Outline and drilling of the circuit board in an insect's radio backpack; tracks are drawn separately.

- Datum: board centre, x rearward, y right.
- Three five-pin headers, 0.4 mm square pins at 1.27 mm pitch: rows along x centred at (−11.4, ±8.9), and along y at (−13.9, 0).
- Seven-way socket, 0.35 mm tails at 1.0 mm pitch: x −5, y −8.5 to −2.5. The plug's 0.35 mm key pin passes through at (−5, −1.5).
- Two 1.2 mm locating pegs at (−2.5, ±6.4).
- Bench supply wires at (10.5, 8.1) and (10.5, 6.1).
- Radio module, 8 × 8 mm, centred at (10.5, −0.2), aerial end to the rear.
- Nothing may lie over 15 mm from the midline.
- The whole pack may weigh 5 g.
- Sideways pushes of 10 N reach the board through its connectors.
- 20 a year, used dry.

The interfaces nearly set the outline. From the front header row at x −13.9 to the module's rear edge at x 14.5 is 28.4 mm, so the board is 30 mm long and the aerial end sits 0.5 mm from the rear edge. The side headers at y ±8.9 make it 20 mm wide, with 0.78 mm of laminate outside their holes. Corners are rounded to 0.5 mm.

FR4 is the ordinary stock of any board house. At 1.0 mm thick it weighs 30 × 20 × 1.0 × 0.00185 = 1.1 g; 1.6 mm would add 0.7 g, a seventh of the whole allowance.

There are 27 holes in four groups:
- 15 of 0.65 mm for the header pins, which measure 0.57 mm across corners;
- 8 of 0.5 mm for the socket's tails and the key pin;
- 2 of 0.5 mm for the bench supply;
- 2 of 1.4 mm for the pegs, 0.1 mm clear all round, so the board drops on by hand.

The model, in OpenSCAD:

```openscad
// Main board.

$fn = 96;

board_l = 30;
board_w = 20;
board_t = 1.0;
board_r = 0.5;
socket_at = [-5.0, -5.5];
socket_ways = 7;
socket_pitch = 1.0;
socket_hole = 0.5;
plug_ways = 4;
socket_ys = [for (k = [0 : socket_ways - 1]) (k - (socket_ways - 1) / 2) * socket_pitch];
plug_at = [socket_at[0], socket_at[1] + (socket_ways - plug_ways) * socket_pitch / 2];
plug_ys = [for (k = [0 : plug_ways - 1]) (k - (plug_ways - 1) / 2) * socket_pitch];
key_y = plug_ys[plug_ways - 1] + socket_pitch;
key_at = [plug_at[0], plug_at[1] + key_y];
pegs = [for (side = [-1, 1]) [-2.5, side * 6.4]];
peg_hole = 1.4;
bench_holes = [[10.5, 8.1], [10.5, 6.1]];  // for a bench supply, at 2 mm pitch
bench_hole = 0.5;
rangers = [
    [[-11.4, -8.9], 0],    // left
    [[-13.9, 0], -90],     // front
    [[-11.4, 8.9], 180],   // right
];
header_ways = 5;
header_pitch = 1.27;
pin_hole = 0.65;
header_xs = [for (k = [0 : header_ways - 1]) (k - (header_ways - 1) / 2) * header_pitch];

socket_holes = [for (y = socket_ys) [socket_at[0], socket_at[1] + y]];

module holes(places, d) {
    for (p = places)
        translate(p) circle(d = d);
}

module header_holes() {
    for (r = rangers)
        translate(r[0]) rotate(r[1])
            holes([for (x = header_xs) [x, 0]], pin_hole);
}

linear_extrude(height = board_t)
    difference() {
        offset(r = board_r) offset(delta = -board_r)
            square([board_l, board_w], center = true);
        header_holes();
        holes(concat(socket_holes, [key_at]), socket_hole);
        holes(bench_holes, bench_hole);
        holes(pegs, peg_hole);
    }
```
